This lid closes a robotic mower's electronics against rain and hose. It carries a floating outer shell and the controls. Datum: floor under the rear axle's middle, x forward, z up, mm.

- Lower half: rim at z 166, x −94 to 478, 330 wide behind, 172 in front; groove 5 deep with a 4 mm foam cord; 20 screws.
- Shell's rubber posts: x −48, y ±122, z 228; x 378, y ±52, z 186; screws 23 fore and aft.
- Shell's 15 mm magnet pegs: x 20, y ±122, tip z 233; x 424, y 0, tip z 191. Stop them after 5 forward or sideways, 10 back; sensors read them from inside.
- Stop button: pivot x −57, z 280; 150 N slap.
- Keypad lid: pivot x 104.5, z 285.6. Its catch: x −13.5, z 266.5.
- Magnetic key, 12 diameter: x 88, y 36.
- Antenna, 84 diameter: x 196, z 258.
- Keypad board z 269; main board z 250.
- Two M4 rain electrodes: x −69, y −26 and −38, z 260.
- Mobile antenna, 100 by 20, inside: x 140, y −122, z 212; screws 45 fore and aft.
- 15,000 a year.

Magnets can signal through plastic, so shell, button and key need no openings for their sensors. That settles a non-magnetic moulding: filled PP, 3 mm thick, parted at its flange, with small side slides for the hinge eyes.

A tongue under the flange reaches 2.2 mm into the 5 mm groove. It leaves 2.8 mm for the 4 mm cord, a squeeze of 30%.

The roof lies at z 228 and steps down to 186 in front; two posts stand on each level. Oblong rings, 14 mm high, surround the pegs and leave them 5 mm ahead and to the sides and 10 behind. Bosses underneath hold the sensor boards. Closed rings would be cups: water could stand in them 14 mm deep, 9 above the pegs' tips, and ice would lock the shell, so that neither bump nor lift is felt. So each ring has a drain slot 4 mm wide through its wall, from its top down to the roof. The slot lies at 45° between ahead and sideways, clear of the lines where a peg strikes straight ahead, sideways or behind. It is open at the top, so it needs no slide.

A central tower lifts the controls in three levels: 260 under the button, 279 for the keypad, 250 for the antenna. The key drops into a blind well, so the wall stays whole there, though the well can hold water. The button's stands are hollow to avoid thick roots. Their strength under the slap needs a test.

The part in FreeCAD (millimetres):

```python
"""Upper chassis."""

import math
import FreeCAD as App
import Part
from FreeCAD import Vector

WALL, RIB = 3, 2.2
CLEAR = 4.6
BOSS_D = 9
SMALL_PILOT = 2.3
SMALL_BOSS_D = 6.5
LARGE_SEAL, SMALL_SEAL = (4, 1.5), (4, 1)  # bore and cord of the O-rings on screws that pass the chassis's wall
SQUEEZED = 0.8  # an O-ring's height in its recess, over its cord
TUB_PLAN = [(478, 86, 24), (352, 90, 30), (292, 148, 30), (106, 150, 40), (72, 165, 40), (-94, 165, 40)]  # at the rim: x, y, radius
RIM_Z = 166
TUB_DRAFT = 3
TUB_ROUND = 10
FLANGE = 7.2
GROOVE = 4.6
TONGUE = 2.2
RIM_SCREWS = [(489, 42), (450, 98), (352, 106), (298, 152), (226, 160), (154, 161), (66, 176), (-52, 176), (-105, 120), (-105, 36)]
DOME_RIBS = (-12, 70, 140, 210)
DOME_Z, TERRACE_Z, DOME_RAMP = 228, 186, (280, 326)  # the upper chassis
POSTS = [(-48, 122, DOME_Z), (378, 52, TERRACE_Z)]
POST_EAR = 23
EAR_BOSS = (6, 3)
FLOAT_PEGS = [(20, 122, DOME_Z), (424, 0, TERRACE_Z)]
FLOAT_PEG_D = 15
FLOAT_RING = 14
FLOAT_DRAIN = 4  # the width of the slot that drains each ring
FLOAT, BUMP = 5, 10  # the shell's travel forward and sideways, and backward, in which the posts take the 0.8 J of a collision at 0.4 m/s
MOBILE_AT = (140, -122, DOME_Z - 16)
MOBILE_SCREW = 45
CONSOLE_PLAN = [(-78, 0), (-78, 26), (-76, 47), (-68, 58), (-46, 63), (-5, 67), (52, 72), (120, 76), (182, 74), (226, 65), (255, 54), (273, 42), (284, 31), (290, 21),
                (293, 13), (294, 6), (295, 0)]
BAY_Z, KEYPAD_Z, ANTENNA_Z, BAY_X, STEP_X = 260, 279, 250, -9, 108
LID_PIVOT = (104.5, 285.6)
LID_LUG_Y = (56, 65)
BUTTON_PIVOT = (-57, 280)
BUTTON_LUG_Y = (32, 42)
BUTTON_STAND = (4.3, 3.5)
PIN_SEAT = 2.97
PIN_EYE = 3.3
STOP_SPRING = (-44, 0)
STOP_SPRING_D = 11
CATCH_PIVOT = (-13.5, 266.5)
CATCH_HALF = 5
CATCH_SPRING = (-27, 0)
CATCH_SPRING_D = 5
KEYS = [(20, 40), (30, 11)]
KEY_D = 13
LAMPS, LAMP_D = [(46, 0), (46, 16), (58, 34)], 4
KEYPAD_BOARD_Z = 269
KEYPAD_SCREWS = [(4.5, 25), (69.5, 48)]
SAFETY_KEY, SAFETY_KEY_D, SAFETY_KEY_Z = (88, 36), 12, 257
ANTENNA_X = 196
ANTENNA_SCREW = 34
ANTENNA_LEAD_X = 168
LEAD_GROMMET = (6.4, 1.5)  # its hole and its bore
ANTENNA_COVER_SCREWS = [(136, 50), (262, 0)]
RAIN_PINS = [(-69, 26), (-69, 38)]
VENT, VENT_D, VENT_HOLE, VENT_RISE = (-30, -22), 14, 7, 1.5  # over the buzzer, sheltered by the stop button
LOGIC_Z = 250
LOGIC_SCREWS = [(-56, 46), (96, 14), (-18, 0)]
HALL_HOLES = 11
HALL_STAND = 7
HALL_SHIFT, HALL_WAYS = 7, (-145, 145, 90)  # how far each chip lies from under its magnet, and which way


def whole(half):
    """A closed ring from its left half."""
    points = [Vector(*p) for p in half]
    return points + [Vector(p.x, -p.y, p.z) for p in points[-2:0:-1]]


def grown(half, by):
    """A left half in plan, moved outward."""
    ring = whole([p[:2] for p in half])
    out = [p + (ring[i + 1] - ring[i - 1]).normalize().cross(Vector(0, 0, -by)) for i, p in enumerate(ring[:len(half)])]
    return [(p.x, p.y) for p in out]


def level(half, z):
    return [(p[0], p[1], z) for p in half]


def hoop(points):
    """A smooth ring through points, as a left and a right curve."""
    half = len(points) // 2
    edges = []
    for p, way in ((points[:half + 1], 1), (points[half:] + points[:1], -1)):
        # the slopes that keep the curvature continuous, between the given slopes at both ends
        slopes = [Vector(0, way * (p[1] - p[0]).Length, 0)] + [Vector()] * (half - 1) + [Vector(0, -way * (p[-1] - p[-2]).Length, 0)]
        for _ in range(60):
            for i in range(1, half):
                slopes[i] = ((p[i + 1] - p[i - 1]) * 3 - slopes[i - 1] - slopes[i + 1]) * 0.25
        poles = [p[0], p[0] + slopes[0] * (1 / 3)]
        poles += [p[i] * 2 - p[i + 1] + (slopes[i] * 2 + slopes[i + 1]) * (1 / 3) for i in range(1, half)]
        poles += [p[-1] - slopes[-1] * (1 / 3), p[-1]]
        curve = Part.BSplineCurve()
        curve.buildFromPolesMultsKnots(poles, [4] + [1] * (half - 1) + [4], [float(i) for i in range(half + 1)], False, 3)
        edges.append(curve.toShape())
    return Part.Wire(edges)


def mitre(before, after, along, wall):
    """How far a corner moves when the faces before and after it move inward by wall."""
    m, n = (along.cross(way).normalize() for way in (before, after))
    return (m + n) * (wall / (1 + m.dot(n)))


def outline(points, grow=0.0):
    """A closed outline in plan through corners x, y or x, y, radius, taken anticlockwise and moved outward by grow."""
    edges, ends, count = [], [], len(points)
    for k, point in enumerate(points):
        p, a, b = (Vector(*points[j % count][:2]) for j in (k, k - 1, k + 1))
        into, out = (p - a).normalize(), (b - p).normalize()
        turn = math.atan2(into.cross(out).z, into.dot(out))
        p = p + mitre(into, out, Vector(0, 0, -1), grow)
        radius = max(point[2] + math.copysign(1, turn) * grow, 0.4) if len(point) > 2 else 0
        back = radius * math.tan(abs(turn) / 2)
        ends.append((p - into * back, p + (out - into).normalize() * (radius / math.cos(turn / 2) - radius), p + out * back, radius))
    for (a, m, b, radius), then in zip(ends, ends[1:] + ends[:1]):
        if radius:
            edges.append(Part.Arc(a, m, b).toShape())
        edges.append(Part.LineSegment(b, then[0]).toShape())
    return Part.Wire(edges)


def paired(half):
    """An anticlockwise outline from its left half, given from the front to the back."""
    return list(half) + [(p[0], -p[1], *p[2:]) for p in half[::-1] if p[1]]


def oblong(x0, x1, y0, y1, radius=0):
    return [(x, y, radius) if radius else (x, y) for x, y in ((x1, y0), (x1, y1), (x0, y1), (x0, y0))]


def slab(points, z0, z1, draft=1.0, grow=0.0):
    """The outline at z0, drawn to z1; it narrows by draft on the way."""
    lean = abs(z1 - z0) * math.tan(math.radians(draft))
    ends = [outline(points, grow).translated(Vector(0, 0, z0)), outline(points, grow - lean).translated(Vector(0, 0, z1))]
    return Part.makeLoft(ends, True, True)


def post(x, y, z0, z1, d, draft=1.0):
    """A round boss or hole of diameter d at z0 that narrows by draft toward z1."""
    at, way, high = Vector(x, y, z0), Vector(0, 0, math.copysign(1, z1 - z0)), abs(z1 - z0)
    if draft:
        return Part.makeCone(d / 2, d / 2 - high * math.tan(math.radians(draft)), high, at, way)
    return Part.makeCylinder(d / 2, high, at, way)


def boss(x, y, face, root, d):
    """A boss of diameter d at its face, with draft toward its root."""
    return post(x, y, face, root, d, -0.7)


def seal_recess(size):
    """For an O-ring round a screw; it is sunk into the face z = 0 toward +z."""
    bore, cord = size
    return post(0, 0, 0, SQUEEZED * cord, bore + 2.4 * cord, 0)


def rib(a, b, z0, z1, thick, draft=0.6):
    """A rib from a to b in plan, thick at its root z0."""
    a, b = Vector(*a), Vector(*b)
    side = (b - a).normalize().cross(Vector(0, 0, thick / 2))
    return slab([(p.x, p.y) for p in (a + side, b + side, b - side, a - side)], z0, z1, draft)


def both(shape):
    return [shape, shape.mirror(Vector(0, 0, 0), Vector(0, 1, 0))]


def mirrored(points):
    return [(p[0], side * p[1], *p[2:]) for p in points for side in ((1, -1) if p[1] else (1,))]


def sideways(points, grow=0.0, y0=-400, y1=400):
    """An anticlockwise outline x, z or x, z, radius, carried across the mower from y0 to y1."""
    wire = outline(points, grow).rotated(Vector(0, 0, 0), Vector(1, 0, 0), 90).translated(Vector(0, y0, 0))
    return Part.Face(wire).extrude(Vector(0, y1 - y0, 0))


def rim_edges(part):
    """The edges round all the faces of part that look up."""
    edges = []
    for f in part.Faces:
        u0, u1, v0, v1 = f.ParameterRange
        if f.normalAt((u0 + u1) / 2, (v0 + v1) / 2).z > 0.4:
            edges += f.Edges
    return [e for e in edges if sum(e.isSame(other) for other in edges) == 1]


def facing_down(x, y, z):
    """A place whose z axis points down."""
    return App.Placement(Vector(x, y, z), App.Rotation(Vector(1, 0, 0), 180))


def placed(place, shape):
    return shape.transformed(place.toMatrix())


TUB = paired(TUB_PLAN)
TUB_LEAN = math.tan(math.radians(TUB_DRAFT))
ANTENNA_COVER_PLACES = [facing_down(x, y, ANTENNA_Z) for x, y in mirrored(ANTENNA_COVER_SCREWS)]
RAIN_PLACES = [facing_down(x, -y, BAY_Z) for x, y in RAIN_PINS]


def dome_body(wall=0.0):
    """The upper chassis's whole body, or the room in it."""
    steps = [(-120, 180), (330, 180), (330, ANTENNA_Z), (STEP_X + 1, ANTENNA_Z), (STEP_X, KEYPAD_Z), (BAY_X + 1, KEYPAD_Z), (BAY_X, BAY_Z), (-120, BAY_Z)]
    hoops = [hoop(whole(level(grown(CONSOLE_PLAN, grow - wall), z))) for z, grow in ((190, 2.5), (290, -1))]
    tower = Part.makeLoft(hoops, True, True).common(sideways(steps, -wall))
    dome = slab(TUB, RIM_Z - wall, DOME_Z + 10, TUB_DRAFT, -wall * (1 - TUB_LEAN))
    dome = dome.cut(sideways([(-200, DOME_Z), (DOME_RAMP[0], DOME_Z, 16), (DOME_RAMP[1], TERRACE_Z, 16), (600, TERRACE_Z), (600, 300), (-200, 300)], wall))
    dome = dome.makeFillet(TUB_ROUND - wall, rim_edges(dome))
    dome = dome.fuse(tower)
    return dome.cut(post(*SAFETY_KEY, SAFETY_KEY_Z - 0.7 * wall, KEYPAD_Z + 2, SAFETY_KEY_D + 0.3 + 1.4 * wall, -0.6))


def hinge_lug(pivot, y0, y1, foot):
    x, z = pivot
    side = [(x - 0.5, foot), (x - 0.5, z - 3.2), (x + 3.2, z - 3.2, 3.1), (x + 3.2, z + 3.2, 3.1), (x - 3.2, z + 3.2, 3), (x - 4.6, foot)]
    return sideways(side, 0, y0, y1)


def pin_hole(pivot, y0, y1, d):
    return Part.makeCylinder(d / 2, y1 - y0, Vector(pivot[0], y0, pivot[1]), Vector(0, 1, 0))


def button_stand():
    """The hollow stand of the stop button's left hinge"""
    (x, z), (y0, y1), (foot, head) = BUTTON_PIVOT, BUTTON_LUG_Y, BUTTON_STAND
    side = sideways([(x - foot, BAY_Z - 1), (x + foot, BAY_Z - 1), (x + head, z + head, head - 0.1), (x - head, z + head, head - 0.1)])
    stand = side.common(slab(oblong(x - 9, x + 9, y0 - 0.1, y1 + 0.1), BAY_Z - 1, z + 5, 0.6))
    return stand, slab(oblong(x - 1.9, x + 1.9, y0 + 2.2, y1 - 2.2, 1), BAY_Z - WALL - 1, z - 4.5)


def hall_places():
    """The Hall boards under the shell's magnets, sockets down. Their chips are set off three ways, so that a bump of 2.5 mm
    anywhere round the shell changes one reading by 15% or more; a lift of 2 mm lowers all three by 20%."""
    shifts = [(HALL_SHIFT * math.cos(math.radians(way)), HALL_SHIFT * math.sin(math.radians(way))) for way in HALL_WAYS]
    return [facing_down(x + dx, y + dy, z - WALL - HALL_STAND) for (x, y, z), (dx, dy) in zip(mirrored(FLOAT_PEGS), shifts)]


def hall_seat():
    """A Hall board's boss and peg, in the board's own frame, and the pilot hole."""
    seat = [boss(HALL_HOLES, 0, 0, -HALL_STAND - 1, SMALL_BOSS_D), boss(-HALL_HOLES, 0, 0, -HALL_STAND - 1, 4.4), post(-HALL_HOLES, 0, 0, 2.6, 3)]
    return seat, post(HALL_HOLES, 0, 0, -8.4, SMALL_PILOT, 0.5)


def make_upper_chassis():
    rim_screws, antenna_screws = mirrored(RIM_SCREWS), mirrored([(ANTENNA_X, ANTENNA_SCREW)])
    post_screws = [(x + side * POST_EAR, y, z) for x, y, z in mirrored(POSTS) for side in (1, -1)]
    board_screws = mirrored(level(LOGIC_SCREWS, LOGIC_Z) + level(KEYPAD_SCREWS, KEYPAD_BOARD_Z))
    mobile_screws = [(MOBILE_AT[0] + side * MOBILE_SCREW, *MOBILE_AT[1:]) for side in (1, -1)]
    (seat, pilot), (stand, hollow) = hall_seat(), button_stand()

    # the dome, its flange, and the tongue that presses on the seal
    flange = [slab(TUB, RIM_Z, RIM_Z + WALL, 2, FLANGE)] + [post(x, y, RIM_Z, RIM_Z + WALL, BOSS_D + 1.4, 2) for x, y in rim_screws]
    chassis = dome_body().fuse(flange).removeSplitter()
    chassis = chassis.fuse(slab(TUB, RIM_Z, RIM_Z - TONGUE, 4, GROOVE - 1).cut(slab(TUB, RIM_Z, RIM_Z - TONGUE, -4, 1)))

    # the room inside, with its bosses, the cheeks that hold the electrodes' nuts, and its ribs
    bosses = [boss(x, y, z - 9, z, SMALL_BOSS_D) for x, y, z in post_screws]
    bosses += [boss(x, y, z, KEYPAD_Z, SMALL_BOSS_D) for x, y, z in board_screws]
    bosses += [boss(x, y, z, DOME_Z, SMALL_BOSS_D) for x, y, z in mobile_screws]
    bosses += [placed(place, shape) for place in hall_places() for shape in seat]
    bosses += [rib((x - 3, side * 4.5 - y), (x + 3, side * 4.5 - y), BAY_Z - 1, BAY_Z - WALL - 4, 1.8) for x, y in RAIN_PINS for side in (1, -1)]
    ribs = [rib((x, side * 82), (x, side * 170), DOME_Z, DOME_Z - 13, RIB) for x in DOME_RIBS for side in (1, -1)]
    chassis = chassis.cut(dome_body(WALL).cut(bosses + ribs))

    # rings that end the shell's float, seats for posts, vent, spring and antenna, and the hinges
    seats = []
    r = FLOAT_PEG_D / 2 + FLOAT + 0.1
    for x, y, z in mirrored(FLOAT_PEGS):
        room = oblong(x - r - BUMP + FLOAT, x + r, y - r, y + r, r - 0.3)
        # the drain slot lies between the lines where the peg strikes ahead and sideways
        drain = rib((x, y), (x + 15, y + math.copysign(15, y)), z - 1, z + FLOAT_RING + 1, FLOAT_DRAIN, -0.6)
        seats.append(slab(room, z + FLOAT_RING, z, -0.7, 2.2).cut(slab(room, z + FLOAT_RING, z, 0.7)).cut(drain))
    seats += [boss(x, y, z + EAR_BOSS[1], z, EAR_BOSS[0]) for x, y, z in post_screws] + [boss(*VENT, BAY_Z + VENT_RISE, BAY_Z, VENT_D)]
    seats.append(post(*STOP_SPRING, BAY_Z, BAY_Z + 6, STOP_SPRING_D - 2.8).cut(post(*STOP_SPRING, BAY_Z + 6, BAY_Z, 4.6)))
    seats += [boss(x, y, ANTENNA_Z + 8, ANTENNA_Z, SMALL_BOSS_D) for x, y in antenna_screws]
    seats += [*both(hinge_lug(LID_PIVOT, *LID_LUG_Y, KEYPAD_Z - 1)), *both(stand), post(*CATCH_SPRING, BAY_Z, BAY_Z + 3, CATCH_SPRING_D - 1.4)]
    seats += both(slab(oblong(CATCH_PIVOT[0] - 3.8, BAY_X + 2, CATCH_HALF + 0.25, CATCH_HALF + 3), BAY_Z - 1, CATCH_PIVOT[1] + 3.6, 0.6))
    chassis = chassis.fuse(seats)

    # holes for hinge pins, screws, keys, lamps, electrodes, vent and the antenna's lead
    holes = [*both(pin_hole(LID_PIVOT, 50, 70, PIN_SEAT)), *both(pin_hole(BUTTON_PIVOT, *BUTTON_LUG_Y, PIN_SEAT)), *both(hollow), pin_hole(CATCH_PIVOT, -10, 10, PIN_EYE)]
    holes += [post(x, y, RIM_Z - 1, RIM_Z + WALL + 1, CLEAR, 0) for x, y in rim_screws]
    holes += [post(x, y, z + EAR_BOSS[1], z - 7, SMALL_PILOT, 0.5) for x, y, z in post_screws]
    holes += [post(x, y, z, min(z + 26, (KEYPAD_Z if x > BAY_X else BAY_Z) - 1.5), SMALL_PILOT, 0.5) for x, y, z in board_screws]
    holes += [placed(place, pilot) for place in hall_places()] + [post(x, y, z, DOME_Z - WALL, SMALL_PILOT, 0.5) for x, y, z in mobile_screws]
    holes += [post(x, y, ANTENNA_Z + 8, ANTENNA_Z - 1, SMALL_PILOT, 0.5) for x, y in antenna_screws]
    holes += [post(x, y, KEYPAD_Z + 1, KEYPAD_Z - WALL - 1, d, 0) for points, d in ((KEYS, KEY_D + 0.6), (LAMPS, LAMP_D)) for x, y in mirrored(points)]
    holes += [placed(place, hole) for place in ANTENNA_COVER_PLACES for hole in (post(0, 0, -1, WALL + 1, CLEAR, 0), seal_recess(LARGE_SEAL))]
    holes += [placed(place, hole) for place in RAIN_PLACES for hole in (post(0, 0, -1, WALL + 1, 4.3, 0), seal_recess(SMALL_SEAL))]
    holes += [post(ANTENNA_LEAD_X, 0, ANTENNA_Z + 1, ANTENNA_Z - WALL - 1, LEAD_GROMMET[0], 0), post(*VENT, BAY_Z + VENT_RISE, BAY_Z - WALL - 1, VENT_HOLE)]
    return chassis.cut(holes).removeSplitter()


result = make_upper_chassis()
Part.show(result)
```
